This link pushes and pulls the left shin of a running toy figure from a rocking carrier in its box. Datum: the crankpin's axis under the carrier's socket; forward, up and outboard positive, in the carrier's frame.

- Socket: 1.7 mm bore, upright, from 5 to 23 mm up, with a clamp screw. The height must be adjustable by 2.5 mm each way.
- Shin eyelet: centred 20 forward, 92 up, 1 outboard; bore 3.6 mm, 4.2 mm wide. The shin turns on the link and must not slip off.
- A 3 mm sleeve covers the link above the socket and through the eyelet.
- The foot's heel swings past in front. Its nearest edge comes to 2.7 forward at 65 up; with the link raised by 2.5 mm, to 0.9 behind the datum at 70 up.
- Worst load: 2.7 N at the eyelet, with no lasting bend.
- Fitted from above, and removable. Indoors; one a year.

The socket asks for a 1.6 mm round. The link stands free for 72 mm from the socket's mouth to the eyelet, so 2.7 N gives 194 N mm. Divided by 0.402 mm³ this is 484 MPa. Half-hard stainless 304 wire yields at 700 MPa, and can still be bent cold with pliers.

A straight line from the socket to the eyelet would pass 12 mm forward at the heel's height, through the foot. A plain upright that leans forward only from 70.5 mm would, with its sleeve, clear the heel by about 1.2 mm at the middle height. Raised by 2.5 mm it would not: the knee bends further, and the heel would reach 2.4 mm into the sleeve. The upright therefore steps back 4 mm between 58 and 64 mm up and runs on to 73 mm before it leans forward, and the tip turns 8 mm back and 6 mm down, to clear the shin as well. The raised link then clears the heel by 1.6 mm. The step can't start lower: at the bottom of the stroke the top of the box's lid comes 54 mm up the link, and its slot leaves the sleeve only about 1 mm at the rear. With the link lowered by 2.5 mm the step starts at 55.5 mm, still above the lid.

Its foot starts 8 mm up, 3 mm above the socket's floor, which allows the adjustment downward.

At the top it crosses the eyelet in a hook 9.4 mm wide, bent at a radius of 2.5 mm. The tip turns back and down to hold the shin. It is left straight until the eyelet is on, then bent; straightening it frees the leg again.

The model, in build123d:

```python
"""Left leg wire. The origin is on the crankpin's axis, y is forward and z up; outboard is -x."""

from build123d import *

SLOT_X = {"leg": 10.5, "arm": 28.5}
WIRE_FOOT = 8
CORE_D = 1.6
WIRE_BEND = 2.5  # centre line
KINKS = {"leg": [(0, 58), (-4, 64), (-4, 73)], "arm": [(0, 66.5)]}  # forward and up; the leg's upright steps back, to clear the heel when the wire is raised
WIRE_TOP = {"leg": (20, 92), "arm": (34.5, 120)}
HOOK = {"leg": 4.7, "arm": 4.1}  # from the eyelet's middle to either leg of the hook
TIPS = {  # outward, forward and up from the hook's outer corner; they are straight until the eyelet is on, and then bent between two pliers
    ("leg", -1): [(1.8, -8, -6)],
    ("leg", 1): [(2.2, -6.3, -5.8)],
    ("arm", -1): [(3, -2.5, -3.2), (-0.5, -8.7, -4.8)],
    ("arm", 1): [(4, -2.6, 1.8), (7, -3, 10.8)],
}
HIP_X = 11.5
ARM_X = 28
SIDES = (-1, 1)
LIMB_X = {"leg": HIP_X, "arm": ARM_X}


def wire_corners(kind, side, foot):
    """A drive wire from that height above its crankpin, over its kinks and through the eyelet to the hook's tip."""
    hook = Vector(side * (LIMB_X[kind] - SLOT_X[kind]), *WIRE_TOP[kind])
    inner, outer = (hook + Vector(way * side * HOOK[kind], 0, 0) for way in SIDES)
    return [Vector(0, 0, foot), *[Vector(0, y, z) for y, z in KINKS[kind]], inner, outer, *[outer + Vector(side * x, y, z) for x, y, z in TIPS[kind, side]]]


def bent_wire(corners, d, bore=0):
    with BuildPart() as wire:
        with BuildLine() as path:
            FilletPolyline(*corners, radius=WIRE_BEND)
        with BuildSketch(Plane(corners[0])):
            Circle(d / 2)
            if bore:
                Circle(bore / 2, mode=Mode.SUBTRACT)
        sweep(path=path.line)
    return wire.part


kind = "leg"
side = -1

result = bent_wire(wire_corners(kind, side, WIRE_FOOT), CORE_D)
```
